A 30 mm pin holds the top of a hydraulic cylinder in its tower, and this washer keeps the pin from sliding out. The shank ends in a shoulder 29 mm across, followed by a plain 24 mm land 3.5 mm long, a relief groove 21 mm across and 4 mm wide, and an M24 × 2 thread. A locknut, 36 mm across flats and tightened to 200 N m, must clamp the washer on that shoulder without squeezing the tower. Between washer and tower lie loose shim rings, 30 mm inside and 42 mm outside, which may number none at all. It works outdoors in the wet. Allow for 50 a year.

Clamping the shoulder rather than the tower means that the washer must sit centred and be thicker than the land. A bore of 24.3 mm centres it on the 24 mm land. At 4 mm it stands 0.5 mm proud of the 3.5 mm land, so the nut reaches the washer first.

A torque of 200 N m makes about 200 / (0.2 × 0.024) = 42 kN. The ring of contact between 24.3 and 29 mm has 197 mm², which gives 212 MPa. S355 plate takes that without hardening.

The outside is 56 mm, so the washer covers the 42 mm shims completely and still laps well over the 30 mm hole when there are none. It is laser cut and deburred, goes on bare, and is painted against rust once the nut is tight: paint between the clamped faces would creep and slacken the nut.

CAD program (FreeCAD, mm):

```python
"""Nut washer."""

import FreeCAD as App
import Part
from FreeCAD import Vector

PIN_THREAD = 24
PILOT_PLAY = 0.3
WASHER_T = 4
TOP_WASHER_D = 56

inside = PIN_THREAD + PILOT_PLAY
outside = TOP_WASHER_D
length = WASHER_T

tube = Part.makeCylinder(outside / 2, length).cut(Part.makeCylinder(inside / 2, length))

result = tube
Part.show(result)
```
